- Carries an air-driven cutter and a camera bracket on a robot's tool face.
- Datum: the tool face, x = 0, and its axis. Angles run anticlockwise from the right, seen from the front.
- Robot: ISO 9409-1-50-4-M6. Four M6 threads, 7.5 mm deep, on 50 mm at 45°; 6 mm dowel 25 mm above the axis; recess 31.5 mm across, 6 mm deep. The face is 63 mm across and stands 7 mm proud of the 75 mm body behind it, which leaves room for screw heads.
- Cylinder: 40 mm square, rear face at x = 18, its axis 10 mm below the tool's. Two M5 screws hold it, 14 mm to each side and 4 mm above the tool axis.
- Camera bracket: 14 mm thick, rear face at x = 4, with a 64 mm hole round the axis. Four M4 screws from behind on 76 mm at 60°, 120°, 240° and 300°; 4 mm dowels at 30° and 270°.
- Load: 0.9 kg, about 1 N m.
- Damp air. One per arm, 300 a year.

Two things have to sit on one face, so the adapter is stepped. A flange of 88 x 4 mm takes the bracket, and a 63 mm boss passes through the bracket's hole to the cylinder at 18 mm. Both seats are square to the tool axis because they are turned. But the cylinder's two lower corners reach 35 mm from the tool axis, past the boss's 31.5 mm, and come over the bracket, whose front is also at 18 mm. A bracket 0.2 mm too thick would tip the cylinder, so the bracket's designer is asked for a pocket in its front, 0.5 mm deep and 41 mm square round the cylinder's axis. Even that thick bracket then clears the cylinder by 0.3 mm, and the cylinder seats on the boss alone.

A 31.4 mm spigot, 4 mm long, centres it in the robot's recess. The M6 heads sink 12 mm into the boss, clear of the cylinder, and leave 6 mm under them, so M6 x 12 screws reach 6 mm into the robot's 7.5 mm of thread.

The cylinder's two threads are 11 mm deep. With the tool upside down, 1 N m tips the cylinder about its near edge, 6 mm from the screws: 1,000 / 6 / 2 = 83 N each, little for M5. Dowel holes are reamed 0.02 mm small to grip their pins. The bracket's two dowels aren't opposite each other, so it fits one way only. 6061 bar is light and resists damp.

The part in OpenSCAD (millimetres):

```openscad
// Tool adapter. z runs forward from the tool face, x up and y to the left, seen from the front.

$fn = 96;
eps = 0.01;

PITCH = [[2, 0.4], [2.5, 0.45], [3, 0.5], [4, 0.7], [5, 0.8], [6, 1], [8, 1.25]];
CLEAR = [[2, 2.4], [2.5, 2.9], [3, 3.4], [4, 4.5], [5, 5.5], [6, 6.6], [8, 9]];
CAP_HEAD = [[2, 3.8], [2.5, 4.5], [3, 5.5], [4, 7], [5, 8.5], [6, 10], [8, 13]];      // ISO 4762
COUPLING_FIT = 0.1;         // off a flange or spigot that is set in its recess by hand
PIN_GRIP = 0.02;            // by which a pressed pin's hole is reamed small

function ring_of(d, angles) = [for (a = angles) [d / 2 * cos(a), d / 2 * sin(a)]];

function evenly(count, start = 0) = [for (k = [0 : count - 1]) start + 360 * k / count];

TOOL_SPIGOT_D = 63;
TOOL_RECESS_D = 31.5;
TOOL_PCD = 50;
TOOL_BOLTS = ring_of(TOOL_PCD, evenly(4, 45));
ADAPTER_T = 18;
ADAPTER_SPIGOT = 4;
ADAPTER_SINK = 12;
ADAPTER_THREAD = 11;
ADAPTER_FLANGE_D = 88;      // the camera bracket seats on its front
ADAPTER_FLANGE_T = 4;
BRACKET_SCREWS = ring_of(76, [60, 120, 240, 300]);      // to the right and up, seen from the front
BRACKET_DOWELS = ring_of(76, [30, 270]);
BRACKET_DOWEL = [4, 10];
FINGER_Z = -10;
CYLINDER_TG = 28;
CYLINDER_UPPER = [for (s = [-1, 1]) [s * CYLINDER_TG / 2, CYLINDER_TG / 2]];

function xy(p) = [p[0], p[1]];

// A point on the edge from here to other, at a distance from here.
function along(here, other, distance) =
    here + (other - here) * distance / norm(other - here);

// An outline whose corners may carry a third number, their chamfer.
function broken(corners) =
    let (n = len(corners))
    [for (i = [0 : n - 1])
        let (here = corners[i], before = corners[(i + n - 1) % n], after = corners[(i + 1) % n])
        each len(here) == 2
            ? [here]
            : [for (other = [before, after]) along(xy(here), xy(other), here[2])]];

// Revolves a profile of (radius, z) about the z axis.
module turned(profile) {
    rotate_extrude($fn = 192)
        polygon(broken(profile));
}

// Holes down from a face at z.
module drilled(z, spots, d, depth) {
    for (spot = spots)
        translate([spot[0], spot[1], z - depth])
            cylinder(d = d, h = depth + eps);
}

// Blind threads, drilled two pitches deeper.
module tapped(z, spots, size, depth) {
    drilled(z, spots, size, depth);
    drilled(z, spots, size - lookup(size, PITCH), depth + 2 * lookup(size, PITCH));
}

// Turns spots given to the right and up, seen from the front, into the piece's x and y.
function on_adapter(spots) = [for (s = spots) [s[1], -s[0]]];

ADAPTER_CYLINDER = on_adapter([for (s = CYLINDER_UPPER) [s[0], FINGER_Z + s[1]]]);

function adapter_profile() =
    let (
        spigot = (TOOL_RECESS_D - COUPLING_FIT) / 2,
        flange = ADAPTER_FLANGE_D / 2,
        boss = TOOL_SPIGOT_D / 2
    )
    [
        [0, -ADAPTER_SPIGOT],
        [spigot, -ADAPTER_SPIGOT, 0.5],
        [spigot, 0],
        [flange, 0, 0.3],
        [flange, ADAPTER_FLANGE_T, 0.3],
        [boss, ADAPTER_FLANGE_T],
        [boss, ADAPTER_T, 0.5],
        [0, ADAPTER_T]
    ];

module adapter() {
    difference() {
        turned(adapter_profile());
        drilled(ADAPTER_T, TOOL_BOLTS, lookup(6, CLEAR), ADAPTER_T + eps);
        drilled(ADAPTER_T, TOOL_BOLTS, lookup(6, CAP_HEAD) + 0.5, ADAPTER_SINK);
        drilled(ADAPTER_T, [[TOOL_PCD / 2, 0]], 6 - PIN_GRIP, ADAPTER_T + eps);
        tapped(ADAPTER_T, ADAPTER_CYLINDER, 5, ADAPTER_THREAD);
        drilled(ADAPTER_FLANGE_T, on_adapter(BRACKET_SCREWS), lookup(4, CLEAR), ADAPTER_FLANGE_T + eps);
        drilled(ADAPTER_FLANGE_T, on_adapter(BRACKET_DOWELS), BRACKET_DOWEL[0] - PIN_GRIP, ADAPTER_FLANGE_T + eps);
    }
}

adapter();
```
